- Carries two flat ribbon cables, 12.7 mm wide, in a rolling half turn between a moving carriage and a fixed point in a wafer sorter.
- Stroke 152.4 mm; bend radius 20 mm.
- Datum: the end held on the carriage. A clamp grips the first 27 mm in a 13.4 mm wide groove, with a 3 mm peg 4 mm from the end.
- The sorter's clamp holds the far end, with a 3 mm peg 4 mm from it.
- For dispatch the cable is tied into a coil, and the strip is to be drawn in that state. The coil starts 91 mm from the datum and may reach 50 mm further. Once untied, the strip must spring flat.
- Pull: an estimated 1 N or less.
- Cleanroom air, 15 to 35 °C, isopropanol.
- 60 a year.

A rolling loop uses half the stroke plus the half turn: 76 + 3.14 x 20 = 139 mm. The strip is 231 mm long. With 27 mm in the carriage's clamp, 204 mm is free, which leaves about 65 mm for the sorter's end.

In stainless spring steel, 0.1 mm at 20 mm radius sees 193,000 x 0.1/40 = 480 MPa; 0.2 mm would see twice that. The rolling life is still to be tested.

It is laser-cut from sheet, polished at the edges and left flat. The coil is only sprung in: a half turn at 22.7 mm radius, 12 mm straight, 130° at 20.5 mm and a 10 mm straight end. At about 470 MPa it takes no set.

The width of 13 mm supports the ribbons fully and fits the clamp's groove. Each end has a 3.2 mm hole for its peg, and 4 mm corners that do not cut into the ribbons.

The part in build123d (millimetres):

```python
"""Backing strip. The end held on the carriage, the datum, lies at x = 71.4, y = 84; the strip leaves it toward -y, and z = 0 is the middle of its width."""

from build123d import *

CLAMP_Y = (57, 84)
STRIP_X, STRIP_W, STRIP_T, STRIP_WRAP, COIL_Y = 71.4, 13, 0.1, 130, -7  # flat when free, sprung into the coil at 470 MPa
STRIP_TAB = 10
STRIP_R = 4
PEG_HOLE = 3.2
PEG_END = 4
COIL = [(0, 22.7, 180), (12, 20.5, 180), (4, 19.3, 180), (1, 18.1, 180), (0, 16.9, 180), (0, 15.7, 180)]  # run, radius, turn; wound level and evenly
CUT = Mode.SUBTRACT
X, Y, Z = Vector(1, 0, 0), Vector(0, 1, 0), Vector(0, 0, 1)


def coil_path(inset, start, turns):
    """From the clamp forward and round to the right, inset from the strip's inner face."""
    at, heading = Vector(STRIP_X - inset, COIL_Y), -Y
    edges = [Edge.make_line((at.X, start), at)]
    for run, radius, angle in turns:
        if run:
            edges.append(Edge.make_line(at, at + heading * run))
        if angle:
            edges.append(JernArc(edges[-1] @ 1, heading, radius - inset, -angle, mode=Mode.PRIVATE).edge())
        at, heading = edges[-1] @ 1, edges[-1] % 1
    return Wire(edges)


STRIP_TURNS = [COIL[0], (*COIL[1][:2], STRIP_WRAP), (STRIP_TAB, 0, 0)]

path = coil_path(-STRIP_T / 2, CLAMP_Y[1], STRIP_TURNS)
with BuildPart() as strip:
    with BuildSketch(Plane(path @ 0, X, -Y)):
        Rectangle(STRIP_T, STRIP_W)
    sweep(path=path)
    fillet([e for e in strip.edges() if e.length < 2 * STRIP_T and min((e.center() - path @ end).length for end in (0, 1)) < STRIP_W / 2 + STRIP_T], STRIP_R)
    for at in PEG_END / path.length, 1 - PEG_END / path.length:
        with Locations(Plane(path @ at, z_dir=Z.cross(path % at))):
            Cylinder(PEG_HOLE / 2, 1, mode=CUT)

result = strip.part
```
